A window cleaning robot sucks air through two pads into a flat chamber in its base. This part closes the chamber and carries the fan. Origin: the fan's axis, z from the glass.

- The chamber's rim is flat at z = 25 and surrounds x = ±61, y = ±32, less a 21 mm radius round (±72.5, 0). Suction: 3,200 Pa.
- Base posts for 2.9 mm screws end at z = 28.5, at (-48, -41), (28, -41), (48, 41), (-28, 41).
- Round gear-case seats of 14.6 mm radius stand at x = ±72.5. The cases' undersides lie at z = 28.5, with 7.6 mm bosses down to z = 27.4 at (-46.9, 8.6) and (46.9, -8.6).
- Fan motor: foot 25.7 mm, bell 27.9 mm, standing at z = 29; M3 holes at (±8, 0), (0, ±9.5). It runs at 19,500 to 22,500 rpm. Its lead, three cores of 1.2 mm, leaves the foot toward +y and must get out of the air's way up.
- The fan's housing lies at z = 50.5 over the air's way up, with a 1.5 mm foam gasket under it, and is screwed down at (±12, ±29), z = 48.
- A circuit board needs support at (50, 30), z = 50.5.
- A tube of 2 mm bore taps the pressure.
- 60,000 a year.

A fan at 22,500 rpm punishes a soft mount, so the motor's seat and the housing's posts form one stiff unit. The motor stands in a cup 3.4 mm deep. Eight deep gussets tie the cup to a round throat of 22 mm radius, and air rises through the ring about 7 mm wide between them. Ribs tie the four housing posts to the throat.

I estimate that this unit first whirls near 30,000 rpm. The 2 mm deck is left softer, with its screws away from the throat, so that the whole rocks below 13,500 rpm. Both should lie clear of the running speeds; a run-up test must confirm it.

The deck leaves 1 mm above the chamber's rim for a 1.5 mm foam gasket, and suction pulls it down. Small pads under the gear cases press its ends on the gasket, where there are no screws. Notches clear the round seats, and two shallow hollows the cases' bosses.

The part is moulded in ABS in a straight pull. Board post and tube nipple come with it.

The model, in CadQuery:

```python
"""Vacuum chamber cover."""

import math
import cadquery as cq

AXLE_X = 72.5  # each wheel's axis from the middle
THIN = 1.8  # wall of the inner mouldings
DRAFT = 1
BLEND = THIN / 2
RIB_BLEND = 0.7
PILOT_D = 2.3
CLEAR_D = 3.4
BOSS_D = 6.2
TANK_JOINT_Z = 50.5
DRIVE_TURN = -20
SPUR_M = 1
GEAR_TEETH = 43
PINION_TEETH = 11
WORM_M, WORM_WHEEL_TEETH, WORM_PITCH_D = 0.6, 59, 7
MOTOR_Y = 38
PIN_Y = MOTOR_Y - (WORM_PITCH_D + WORM_M * WORM_WHEEL_TEETH) / 2
PIN_X = math.sqrt((SPUR_M * (GEAR_TEETH + PINION_TEETH) / 2) ** 2 - PIN_Y**2)
PIN_BOSS_D = 7.6
PIN_FOOT_Z = 27.4
CASE_Z = 28.5
DECK_Z, DECK_TOP_Z, DECK_END_X, DECK_HALF_W, DECK_NOTCH_R = 26, 28, 66.5, 36, 15.5
DECK_SCREWS = [(-48, -41), (28, -41), (48, 41), (-28, 41)]  # away from the throat, so that the fan is softly borne
DECK_BOSS_Z = 28.5
DECK_PADS = [(s * x, s * y) for x, y in ((57, 12), (60, -28), (40, -31)) for s in (-1, 1)]  # under the gear cases, which press the deck's ends on the gasket
THROAT_R, THROAT_TOP_Z = 22, 49.5
FAN_POSTS = [(s * 12, t * 29) for s in (-1, 1) for t in (-1, 1)]
FAN_POST_Z = 48
TAP_AT, TAP_TOP_Z = (38, 27), 35
FAN_SEAT_Z, FAN_PILOT_R, FAN_PILOT_Z, FAN_GUSSETS = 29, 14.7, 32.4, 8
FAN_CORE_D, FAN_CORE_PITCH = 1.2, 2.4  # the cores of the motor's lead lie in grooves under the fan's gasket
FAN_FOOT_D = 25.7
FAN_RELIEF_D = 6.5
FAN_MOTOR_SCREWS = [(-8, 0), (8, 0), (0, -9.5), (0, 9.5)]
MAIN_BOARD_Z = TANK_JOINT_Z
DECK_POST = (50, 30)
SIDES = (-1, 1)
AXLES = [(s * AXLE_X, 0) for s in SIDES]
DRIVES = [
    cq.Location((-AXLE_X, 0, 0), (0, 0, 1), DRIVE_TURN),
    cq.Location((AXLE_X, 0, 0), (0, 0, 1), 180 + DRIVE_TURN),
]


def tan(angle):
    return math.tan(math.radians(angle))


def placed(place, x, y, z=0):
    return (place * cq.Location((x, y, z))).toTuple()[0]


def posts(places, d, z0, z1, lean=DRAFT):
    """Round bosses or core pins, d across at z0 and narrowing toward z1."""
    high = abs(z1 - z0)
    up = cq.Vector(0, 0, 1 if z1 > z0 else -1)
    solids = []
    for p in places:
        foot = cq.Vector(p[0], p[1], z0)
        if lean:
            solids.append(cq.Solid.makeCone(d / 2, d / 2 - high * tan(lean), high, foot, up))
        else:
            solids.append(cq.Solid.makeCylinder(d / 2, high, foot, up))
    return cq.Workplane().newObject(solids)


def bosses(places, d, root, tip):
    """Bosses that are d across at their tips."""
    return posts(places, d, tip, root, -DRAFT)


def pilots(places, mouth, floor, d=PILOT_D):
    """Cored holes for thread-forming screws, d across where the thread grips."""
    return posts(places, d + 0.1, mouth, floor, 0.55)


def ribs(lines, t, root, tip):
    """Straight ribs, t thick at their tips."""
    high = tip - root
    flare = high * tan(0.6)
    solids = []
    for a, b in lines:
        dx, dy, length = b[0] - a[0], b[1] - a[1], math.dist(a, b)
        upright = cq.Plane(
            origin=((a[0] + b[0]) / 2, (a[1] + b[1]) / 2, root),
            xDir=(dx, dy, 0),
            normal=(dy, -dx, 0),
        )
        rib = cq.Workplane(upright).wedge(
            length + 2 * flare, high, t + 2 * flare,
            flare, flare, length + flare, t + flare,
            centered=(True, False, True),
        )
        solids.append(rib.val())
    return cq.Workplane().newObject(solids)


def fin(profile, t, root, tip):
    """A radial rib with that outline (r, z), t thick at its tip."""
    reach = [p[0] for p in profile]
    blade = ribs([((min(reach) - 1, 0), (max(reach) + 1, 0))], t, root, tip)
    return blade.intersect(cq.Workplane("XZ").polyline(profile).close().extrude(2 * t, both=True))


def around(body, count, start=0):
    return cq.Workplane().newObject(
        [body.rotate((0, 0, 0), (0, 0, 1), start + k * 360 / count).val() for k in range(count)]
    )


def roots(part, z):
    """The edges round all that stands on the floor at z."""
    floors = part.faces("|Z").filter(lambda f: abs(f.Center().z - z) < 0.01)
    return part.newObject([edge for floor in floors.vals() for wire in floor.innerWires() for edge in wire.Edges()])


def uprights(part, least, below):
    """The edges that rise by least or more and end under below."""
    return part.edges().filter(
        lambda e: abs(e.endPoint().z - e.startPoint().z) >= least and e.BoundingBox().zmax < below
    )


def make_chamber_cover():
    """The fan motor stands in a cup that deep gussets tie to the throat, and ribs tie the housing's posts to that. By estimate this unit first whirls near 30,000 rpm
    and as a whole rocks on deck and gasket under 13,500, both clear of the 19,500 to 22,500 that it runs at; a run-up test must confirm it."""
    cup = (FAN_FOOT_D + 0.1) / 2
    gusset = [
        (cup + 0.7, DECK_Z),
        (THROAT_R + 0.8, DECK_Z),
        (THROAT_R + 0.8, THROAT_TOP_Z - 2.5),
        (THROAT_R - 1, THROAT_TOP_Z - 2.5),
        (FAN_PILOT_R + 0.1, FAN_PILOT_Z),
        (cup + 0.7, FAN_PILOT_Z),
    ]
    deck_plane = cq.Workplane("XY", origin=(0, 0, DECK_Z))
    notches = deck_plane.pushPoints(AXLES).circle(DECK_NOTCH_R).extrude(DECK_TOP_Z - DECK_Z)
    deck = (
        deck_plane.rect(2 * DECK_END_X, 2 * DECK_HALF_W)
        .extrude(DECK_TOP_Z - DECK_Z)
        .cut(notches)
        .edges("|Z")
        .filter(lambda e: abs(e.Center().y) > 1)
        .fillet(1.5)
    )
    deck = (
        deck.union(bosses(DECK_SCREWS, BOSS_D + 4.4, DECK_Z, DECK_BOSS_Z + THIN))
        .union(ribs([((x, y * 0.8), (x, y * 0.95)) for x, y in DECK_SCREWS], 7, DECK_Z, DECK_TOP_Z))
        .union(bosses([(0, 0)], 2 * (THROAT_R + THIN) - 0.3, DECK_TOP_Z, THROAT_TOP_Z))
        .union(bosses(FAN_POSTS, BOSS_D - 0.4, DECK_TOP_Z, FAN_POST_Z))
        .union(bosses([DECK_POST], BOSS_D - 0.4, DECK_TOP_Z, MAIN_BOARD_Z))
    )
    ties = [((x * THROAT_R / math.hypot(x, y), y * THROAT_R / math.hypot(x, y)), (x, y)) for x, y in FAN_POSTS]
    deck = deck.union(ribs(ties, 1.2, DECK_TOP_Z, FAN_POST_Z - 1.5))
    deck = deck.union(posts([TAP_AT], 3.4, DECK_TOP_Z, TAP_TOP_Z, 1.5))  # for the pressure sensor's tube
    deck = uprights(deck, 15, FAN_POST_Z - 1).fillet(RIB_BLEND)
    deck = roots(deck, DECK_TOP_Z).fillet(BLEND)
    deck = deck.union(posts(DECK_PADS, 3, DECK_TOP_Z, CASE_Z, 20))
    pins = [placed(drive, PIN_X, PIN_Y) for drive in DRIVES]
    deck = deck.cut(posts(pins, PIN_BOSS_D + 1.2, DECK_TOP_Z, PIN_FOOT_Z - 0.2, 10))  # clear of the gear pins' seats
    deck = deck.cut(posts([(0, 0)], 2 * THROAT_R + 0.4, THROAT_TOP_Z, DECK_Z, 0.6))

    motor_cup = (
        cq.Workplane("XZ")
        .polyline([
            (0, DECK_Z),
            (FAN_PILOT_R + 0.1, DECK_Z),
            (FAN_PILOT_R, FAN_PILOT_Z),
            (cup + 0.4, FAN_PILOT_Z),
            (cup, FAN_PILOT_Z - 0.5),
            (cup, FAN_SEAT_Z),
            (0, FAN_SEAT_Z),
        ])
        .close()
        .revolve(360, (0, 0, 0), (0, 1, 0))
    )
    deck = deck.union(motor_cup)
    deck = deck.union(around(fin(gusset, 1.3, DECK_Z, THROAT_TOP_Z), FAN_GUSSETS, 180 / FAN_GUSSETS))
    deck = (
        uprights(deck, 15, THROAT_TOP_Z - 1)
        .filter(lambda e: abs(math.hypot(e.positionAt(0.5).x, e.positionAt(0.5).y) - THROAT_R) < 0.5)
        .fillet(RIB_BLEND)
    )

    # for the motor's lead
    lead_floor = 3.4 - (FAN_PILOT_Z - FAN_SEAT_Z) * tan(DRAFT)
    lead = (
        cq.Workplane("XZ")
        .polyline([(-lead_floor, FAN_SEAT_Z), (lead_floor, FAN_SEAT_Z), (3.4, FAN_PILOT_Z), (-3.4, FAN_PILOT_Z)])
        .close()
        .extrude(-(FAN_PILOT_R + 1))
    )
    grooves = (
        cq.Workplane("XY", origin=(0, THROAT_R + 1, THROAT_TOP_Z))
        .rarray(FAN_CORE_PITCH, 1, 3, 1)
        .rect(FAN_CORE_D, 4)
        .extrude(-FAN_CORE_D)
    )
    return (
        deck.cut(lead)
        .cut(grooves)
        .cut(posts(DECK_SCREWS, BOSS_D + 0.2, DECK_Z, DECK_BOSS_Z, 3))
        .cut(posts(DECK_SCREWS, CLEAR_D, DECK_BOSS_Z, DECK_BOSS_Z + THIN, 0))
        .cut(posts(FAN_MOTOR_SCREWS, CLEAR_D, DECK_Z, FAN_SEAT_Z, 0))
        .cut(posts([(0, 0)], FAN_RELIEF_D, DECK_Z, FAN_SEAT_Z, 0))
        .cut(posts([TAP_AT], 1.2, TAP_TOP_Z, DECK_Z, -0.6))
        .cut(pilots(FAN_POSTS, FAN_POST_Z, FAN_POST_Z - 9.5))
        .cut(pilots([DECK_POST], MAIN_BOARD_Z, MAIN_BOARD_Z - 9.5))
        .cut(posts(FAN_POSTS + [DECK_POST], 3.2, DECK_Z, FAN_POST_Z - 11))
    )


result = make_chamber_cover()
```
